- A hinged cover over the chimney of an oil lamp. It keeps rain and gusts off, lets hot gas out at its two sides, and swings back so that soot can be cleaned off.
- Measure from the hinge pin's axis, which runs across the lamp's rear edge.
- Pin: 2 mm, held in two body knuckles with 27.8 mm between them.
- The body's top is a flat ledge on each side of a 23 mm wide opening, 1.05 mm below the axis. Between the knuckles it starts 2.2 mm ahead of the axis, and the back wall under the pin ends 2.05 mm below the axis, which leaves room for a roll round the pin. The body's front wall is 41.2 mm ahead.
- Front catch: a spring leaf in the middle, whose nose reaches back to 39.6 mm ahead of the axis, just above the ledge. It must snap over an edge of the hood.
- Baffle inside: 31 mm wide and 20.5 mm above the ledge; from 5 to 35 mm ahead at its foot, 22 mm deep at its top. It vents to front and rear.
- Room: 40 mm above the axis, 80 mm wide.
- About 150 °C; pulled open by hand; 50,000 a year.

Gas leaves the baffle at front and rear, so the hood arches from rear to front and is open at its sides. Nothing then blows straight through.

The arch is a plain cylinder of 20.7 mm radius, which clears the baffle's upper corners by over 5 mm. It unrolls flat, so soft 0.4 mm steel can be notched in a die and bent on rolls with no drawing tool. The finish is tin under japan.

It widens from 38 mm at the foot to about 66 mm at the crown and so overhangs the 31 mm baffle well on both sides. The side edges are curled into hollow beads of 1.7 mm. They stiffen thin sheet and leave no raw edge for the hand.

At the rear a roll 27 mm wide closes round the pin with 0.15 mm of play a side. At the front a 2.1 mm lip lies on the ledge. It ends 40.8 mm ahead, so the catch holds it by 1.2 mm.

The part in CadQuery (millimetres):

```python
"""Hood. An arch with curled edges, from the hinge's roll to a lip that snaps under the hood catch."""

from math import cos, radians, sin
import cadquery as cq

T = 0.4
DRAW_R = 1.0
PLAY = 0.1
RUN = 0.15
CURL = 270
BACK_W = 50
BODY_D = 42
HOOD_PIN_D = 2
ROLL_W = 27
HOOD_PIN_H = (HOOD_PIN_D + PLAY) / 2
HOOD_LEAN, HOOD_FOOT = 21, 3
BEAD_D = 1.7
HOOD_EDGE = ((18, 2), (26.5, 17), (33, 34))  # half width and height at foot, middle and crown
HOOD_FRONT, HOOD_LIP = 40.8, 2.1


def polar(length, angle):
    return cq.Vector(length * cos(radians(angle)), length * sin(radians(angle)))


def strip(width, thickness, start, heading, *moves):
    """Sheet bent along a line of straights (a length) and bends (degrees to the left, radius),
    half its width to each side of the YZ plane."""
    at, left, right = start, [], []
    for move in moves:
        if isinstance(move, tuple):
            angle, radius = move
            stops = [
                (at + polar(2 * radius * sin(radians(abs(angle) * part / 2)), heading + angle * part / 2),
                 heading + angle * part)
                for part in (0, 0.5, 1)
            ]
        else:
            stops = [(at, heading), (at + polar(move, heading), heading)]
        left.append([point + polar(thickness / 2, way + 90) for point, way in stops])
        right.append([point + polar(thickness / 2, way - 90) for point, way in stops])
        at, heading = stops[-1]

    end = [left[-1][-1], right[-1][-1]]
    profile = cq.Workplane("YZ").moveTo(left[0][0].x, left[0][0].y)
    for _, *through, to in left + [end] + [leg[::-1] for leg in reversed(right)]:
        profile = profile.threePointArc(through[0], to) if through else profile.lineTo(to.x, to.y)
    return profile.close().extrude(width / 2, both=True)


roll_r, lean = (HOOD_PIN_D + T) / 2 + RUN, polar(1, HOOD_LEAN)
start = lean * roll_r
end = cq.Vector(HOOD_FRONT - HOOD_LIP - DRAW_R * lean.x, T / 2 - HOOD_PIN_H + DRAW_R * (1 + lean.y))
front_foot = HOOD_FOOT + (start.y - end.y) / lean.x
radius = (end.x - start.x + (HOOD_FOOT + front_foot) * lean.y) / 2 / lean.x
arch = (HOOD_FOOT, (-180 - 2 * HOOD_LEAN, radius), front_foot, (90 + HOOD_LEAN, DRAW_R), HOOD_LIP)

foot, middle, crown = HOOD_EDGE
trim = (
    cq.Workplane("XZ")
    .moveTo(*foot)
    .threePointArc(middle, crown)
    .lineTo(-crown[0], crown[1])
    .threePointArc((-middle[0], middle[1]), (-foot[0], foot[1]))
    .close()
    .extrude(2 * BODY_D, both=True)
    .union(cq.Workplane("XZ").rect(ROLL_W, ROLL_W).extrude(2 * BODY_D, both=True))
)

# its inner face ends at the curls' centres
inside = strip(2 * BACK_W, BEAD_D - T - 2 * PLAY, start, HOOD_LEAN + 90, *arch).intersect(trim)
inner_face = sorted(inside.faces().vals(), key=lambda face: face.Area())[-2]
rims = [edge for edge in inner_face.Edges() if edge.geomType() != "LINE"]

hood = strip(
    2 * BACK_W, T, polar(roll_r, HOOD_LEAN - CURL), HOOD_LEAN - CURL + 90, (CURL, roll_r), *arch
).intersect(trim)
for rim in cq.Wire.combine(rims):
    section = cq.Plane(origin=rim.positionAt(0), normal=rim.tangentAt(0))
    bead = cq.Workplane(section).circle(BEAD_D / 2).sweep(rim, transition="transformed")
    bore = cq.Workplane(section).circle(BEAD_D / 2 - T).sweep(rim, transition="transformed")
    hood = hood.union(bead).cut(bore)

result = hood
```
